This piece joins a crank on a toy's wheel to a rocking arm. The arm's shoulder lies 19 mm behind the wheel's axis and 36 above it, the crank is 9 mm and the arm's elbow is 25.5 mm from the shoulder; the upper arm should swing about 40 degrees, roughly evenly about the horizontal. The crank's pin is 5 mm across and 1.8 mm long above its foot, and the elbow is a disc with a 5.3 mm hole, lying from 2.6 to 4.9 mm outward of that same foot. Push-in plugs close both joints: their 2.9 mm stems enter a 3 mm bore and their barbs catch behind a step 3.6 mm below the pin's end. If someone holds the arm while the wheels are pushed round, 11 N runs through the piece when the crank stands square to it; 200,000 are needed a year.

Length first. With 35.4 mm between centres the arm swings 41.6 degrees, from 23 below the horizontal to 18.5 above, and the crank turns fully.

The crank's pin leaves 1.8 mm, so the plate is 1.4 thick with 0.2 of play on each side, and a 5.3 mm hole runs on the pin. The elbow lies further out, so that end carries a pin of its own: a low 7 mm foot, then 5 mm diameter, ending 0.2 mm past the elbow's disc. The plug seats on that end and leaves the joint free. The pin is hollow, 3 mm wide, and opens to 3.7 behind the step, right through the plate, so the mould forms it without a slide.

The 11 N acts 2.85 mm off the plate's middle. On a width of 9.5 mm that bends the plate to 31 / 3.1 = 10 MPa, easy for moulded ABS.

The part in CadQuery (millimetres):

```python
"""Link. The crank's hole is at the origin and the elbow's pin on +x; z counts outward from the plate's inner face, which lies 0.2 mm outward of the crank pin's foot.

LINK_Y (that inner face) and ARM_Y count outward from the toy's middle, and ELBOW_IN and ELBOW_OUT (the faces of the elbow's disc) from ARM_Y.
"""

from math import radians, tan
import cadquery as cq

DRAFT, PIN_DRAFT = 0.6, 0.7
PLAY = 0.2  # end play at each side of a pivot
LEAD_IN = 0.3
PIN_D, PIN_HOLE_D, PIN_BORE_D, PIN_FOOT_D = 5, 5.3, 3, 7
LINK_L, LINK_W, LINK_T, LINK_Y = 35.4, 9.5, 1.4, 61
PLUG_GRIP = 3.6
BARB_ROOM_D = 3.7
ARM_Y = 63
ELBOW_IN = 0.4
ELBOW_OUT = 2.7


def turned(points, x=0):
    """Revolves a profile of (radius, height) about the upright axis at `x`."""
    return cq.Workplane("XZ", origin=(x, 0, 0)).polyline(points).close().revolve(360, (0, 0), (0, 1))


def pivot_pin(body, x, root, foot, end, lead=0.2):
    """A stepped hollow pin: a part turns on it, and a plug's barbs click behind the step in its bore, which opens at z = 0."""
    foot_r, r, bore_r = PIN_FOOT_D / 2, PIN_D / 2, PIN_BORE_D / 2
    pin = turned([
        (0, root),
        (foot_r + (foot - root) * tan(radians(DRAFT)), root),
        (foot_r, foot),
        (r, foot),
        (r - (end - foot) * tan(radians(DRAFT)), end - LEAD_IN),
        (r - LEAD_IN, end),
        (0, end),
    ], x)
    step, room = end - PLUG_GRIP, BARB_ROOM_D / 2
    bore = turned([
        (0, 0),
        (room + step * tan(radians(PIN_DRAFT)), 0),
        (room, step),
        (bore_r, step),
        (bore_r, end - lead),
        (bore_r + lead, end),
        (0, end),
    ], x)
    return body.union(pin).cut(bore)


def make_link():
    link = (
        cq.Workplane("XY")
        .center(LINK_L / 2, 0)
        .slot2D(LINK_L + LINK_W, LINK_W)
        .extrude(LINK_T)
        .faces(">Z")
        .edges()
        .fillet(0.3)
    )
    link = pivot_pin(link, LINK_L, LINK_T, ARM_Y + ELBOW_IN - LINK_Y - PLAY, ARM_Y + ELBOW_OUT - LINK_Y + PLAY)

    # A hole with a lead-in at its mouth.
    r, lead = PIN_HOLE_D / 2, 0.2
    return link.cut(turned([(0, 0), (r + lead, 0), (r, lead), (r, LINK_T), (0, LINK_T)]))


result = make_link()
```
